- Turns freely on an upright post at the nose of a 54 g toy, so that the toy runs along a wall instead of sticking. It is also one of the toy's eyes.
- Datum: post axis, at the deck's top face.
- Post: ABS, 4.8 mm across and 3.1 mm high, with a 0.3 mm fillet at its foot. A screw head 5.7 mm across sits on top.
- The deck's edge passes about 5.3 mm from the axis; the roller must reach beyond it.
- Near by: a second roller's axis at 17 mm, and a round boss of 6.8 mm at 10.8 mm.
- Load: a light push from the wall, under 1 N. No lubricant.
- Quantity: 40,000 a year.

Running dry on an ABS post under so small a load needs no bearing, only a different plastic that slides well. PP does that and is cheap to mould.

The bore is 5.1 mm, 0.3 mm larger than the post, and still smaller than the screw head that holds the roller on. The height is 2.8 mm, which leaves 0.3 mm of end play under the head. A 0.3 mm chamfer at the lower end of the bore clears the fillet at the post's foot.

The rim is 11.8 mm across, so it stands about half a millimetre past the deck's edge and keeps 1.5 mm from the boss. It is a thin flange, 1.3 mm thick, on a 7 mm hub. The flange sits 1.3 mm above the deck, so only the small hub rubs there. The mould parts in the middle of the flange, whose outer edges are rounded.

CAD program (CadQuery, mm):

```python
"""Eye roller."""

import cadquery as cq

LEAD_IN = 0.3
ROLLER_D, ROLLER_T, ROLLER_RIM_Z = 11.8, 1.3, 1.3
ROLLER_HUB_D, ROLLER_H, ROLLER_BORE = 7, 2.8, 5.1

bore, hub, rim = ROLLER_BORE / 2, ROLLER_HUB_D / 2, ROLLER_D / 2

roller = (
    cq.Workplane("XZ")
    .polyline([
        (bore, 0),
        (hub - 0.05, 0),
        (hub, ROLLER_RIM_Z),
        (rim, ROLLER_RIM_Z),
        (rim, ROLLER_RIM_Z + ROLLER_T),
        (hub, ROLLER_RIM_Z + ROLLER_T),
        (hub - 0.05, ROLLER_H),
        (bore, ROLLER_H),
    ])
    .close()
    .revolve(360, (0, 0), (0, 1))
)
roller = roller.edges("%CIRCLE").edges(cq.selectors.RadiusNthSelector(-1)).fillet(0.4)
roller = roller.faces("<Z").edges(cq.selectors.RadiusNthSelector(0)).chamfer(LEAD_IN)

result = roller
```
